- Inner bar of a gripper finger: keeps the tip upright in a pinch, and bears on round objects in a wrap. Datum: root axis; the tip axis is 100 mm along x.
- Root: straddles a 24 mm thick housing with 0.45 mm bush flanges. One pin a side has a 4.5 mm journal and an M6 × 0.5 head that belongs in this link.
- Upright, the housing reaches 28.4 mm up from the root axis.
- Two springs: a 1 mm wire leg on each side, 5.2 mm behind the root axis, reaching 14.1 mm from the middle plane. 0.2 N m each.
- Tip: a phalanx 14 mm wide with 1 mm bush flanges, on a 5 mm pin.
- Closed, the tip axis stands 7.8 mm from the other finger's mirror plane.
- Loads: 1.5 kN pull, or 600 N across the middle.
- M3 accessory threads in both sides at x 18.2 and 27.2.
- 1,600 a year.

This link is a tie in a pinch and a beam in a wrap, and neither load is hard on it. It is milled from 6061-T6 and anodised black.

- **Thickness:** 12 mm. Closed, the gripping face is then 1.8 mm from the mirror plane, so the two links don't touch. At 600 N the solid middle sees 15,000 / (27 × 12² / 6) = 23 MPa.
- **Root fork:** 36 mm wide over 5.45 mm cheeks, with 0.1 mm play a side. Its root lies at 30.3 mm, which clears the housing by 1.9 mm when upright.
- **Root holes:** threaded 2.3 mm deep, then stepped to a ledge, so the pin's head tightens on the ledge and can't squeeze the fork.
- **Spring rebates:** 2.4 mm deep at the back edge. Their end walls catch the legs as the link slides on.
- **Tip end:** narrows to 27 mm, with a 16.2 mm gap and 4.98 mm holes that grip the pin.

It is left solid, which costs mass.

CAD program (build123d, mm):

```python
"""Inner link."""

import math
from build123d import *

INNER_L = 100
LEAD_IN = 0.3
SEAT = 0.02  # interference of the tip pin in its holes
LINK_PLAY = 0.1
FLARE = (1.2, 0.5)  # lead-in at the mouth of a fork: length, and width a side
PIN_D = 5
PIN_BORE = PIN_D - SEAT
BUSH_T = 1
ROOT_D = 4.5
ROOT_BUSH_T = 0.45
ROOT_THREAD = (6, 0.5)
ROOT_TAP_DEPTH = 2.3
ROOT_LEDGE = 3.1
HEAD_HALF = 12
LINK_R = 6
LINK_ROUND = 1.5
INNER_W, FORK_W, FORK_ROOT, FORK_R = 27, 36, 30.3, 2.1
FORK_HALF = HEAD_HALF + ROOT_BUSH_T + LINK_PLAY
STEP_X, STEP_R = (33.6, 40.6), 3.5
TIP_FORK_ROOT = 90.3
CHEEK_HOLES = (18.2, 27.2)
REBATE_AT, REBATE_DEPTH, REBATE_R = (0.7, -3.5), 2.4, 0.8  # its end wall catches a spring's leg as the link slides on
PHALANX_W = 14
TIP_FORK_HALF = PHALANX_W / 2 + BUSH_T + LINK_PLAY
MAX = (Align.CENTER, Align.CENTER, Align.MAX)


def belt(wheels):
    """A face whose edge runs anticlockwise on tangents round circles (x, y, r); r < 0 is a hollow, 0 a sharp corner."""
    runs, edges = [], []
    for (x0, y0, r0), (x1, y1, r1) in zip(wheels, wheels[1:] + wheels[:1]):
        way = math.atan2(y1 - y0, x1 - x0) - math.asin((r1 - r0) / math.hypot(x1 - x0, y1 - y0))
        out = Vector(math.sin(way), -math.cos(way))
        runs.append((Vector(x0, y0) + out * r0, Vector(x1, y1) + out * r1, r1))
    for (start, end, r), (onward, _, _) in zip(runs, runs[1:] + runs[:1]):
        edges.append(Edge.make_line(start, end))
        if r:
            edges.append(Edge.make_tangent_arc(end, end - start, onward))
    return Face(Wire(edges))


def rounded(corners):
    """A face from anticlockwise corners (x, y, radius)."""
    wheels, points = [], [Vector(x, y) for x, y, _ in corners]
    for k, (_, _, r) in enumerate(corners):
        a, b = (points[k] - points[k - 1]).normalized(), (points[(k + 1) % len(points)] - points[k]).normalized()
        turn = a.cross(b).Z
        wheels.append(wheel(points[k] + (b - a) * (r / abs(turn)), math.copysign(r, turn)))
    return belt(wheels)


def wheel(at, r):
    return (at.X, at.Y, r)


def lead_in(d):
    """A chamfer in the mouth of the hole below each location."""
    Cone(d / 2, d / 2 + LEAD_IN, LEAD_IN, align=MAX, mode=Mode.SUBTRACT)


def faces_at(half):
    """The two sides of a plate, each looking outward."""
    return Plane.XY.offset(half), Plane((0, 0, -half), (1, 0, 0), (0, 0, -1))


def pivot_hole(x, y, d, half):
    """A reamed hole through a plate or fork, led in from both sides."""
    with Locations((x, y, 0)):
        Cylinder(d / 2, 2 * half, mode=Mode.SUBTRACT)
        with Locations(*faces_at(half)):
            lead_in(d)


def fork_gap(root, r, half, eye, way):
    """The plan of a fork as (x, z), from its root out past an eye at x = eye (way is 1 or -1), flared where the eye ends."""
    (length, wider), end = FLARE, eye + way * LINK_R
    edge = [(root, half, r), (end - way * length, half, 0), (end + way * length, half + 2 * wider, 0), (end + way * 14, half + 2 * wider, 0)]
    return rounded(([(x, -z, r) for x, z, r in edge] + edge[::-1])[::way])


def inner_plan(past):
    """The inner link from its gripping face, as (x, z), running past both pivots."""
    (out, back), wide, slim = STEP_X, FORK_W / 2, INNER_W / 2
    edge = [(-past, wide, 0), (out, wide - STEP_R, STEP_R), (back, slim + STEP_R, -STEP_R), (INNER_L + past, slim, 0)]
    return belt([(x, -z, r) for x, z, r in edge] + edge[::-1])


def inner_forks():
    """The gaps of the forks at the root and at the tip."""
    return [fork_gap(FORK_ROOT, FORK_R, FORK_HALF, 0, -1), fork_gap(TIP_FORK_ROOT, FORK_R, TIP_FORK_HALF, INNER_L, 1)]


def rebate_plan():
    """Both rebates for the springs' legs, as (x, z)."""
    end, half = REBATE_AT[0], FORK_HALF + REBATE_DEPTH
    return rounded([(-2 * LINK_R, -half, 0), (end, -half, REBATE_R), (end, half, REBATE_R), (-2 * LINK_R, half, 0)])


with BuildPart() as link:
    extrude(belt([(0, 0, LINK_R), (INNER_L, 0, LINK_R)]), FORK_W, both=True)
    extrude(Plane.XZ * inner_plan(2 * LINK_R), 2 * LINK_R, both=True, mode=Mode.INTERSECT)
    fillet(link.edges().filter_by(lambda e: abs((e @ 0.5).Z) > INNER_W / 2 - 0.01 and abs((e % 0.5).Y) < 0.99 or e.geom_type == GeomType.CIRCLE), LINK_ROUND)
    for gap in inner_forks():
        extrude(Plane.XZ * gap, 2 * LINK_R, both=True, mode=Mode.SUBTRACT)
    extrude(Plane.XZ.offset(-REBATE_AT[1]) * rebate_plan(), LINK_R, dir=(0, -1, 0), mode=Mode.SUBTRACT)
    with Locations(*faces_at(FORK_W / 2)):
        CounterBoreHole(ROOT_D / 2, (ROOT_THREAD[0] - ROOT_THREAD[1]) / 2, ROOT_LEDGE, FORK_W / 2)
        Cylinder(ROOT_THREAD[0] / 2, ROOT_TAP_DEPTH, align=MAX, mode=Mode.SUBTRACT)
    pivot_hole(INNER_L, 0, PIN_BORE, INNER_W / 2)
    with Locations(*[(x, 0) for x in CHEEK_HOLES]):
        Hole(3 / 2)

result = link.part
```
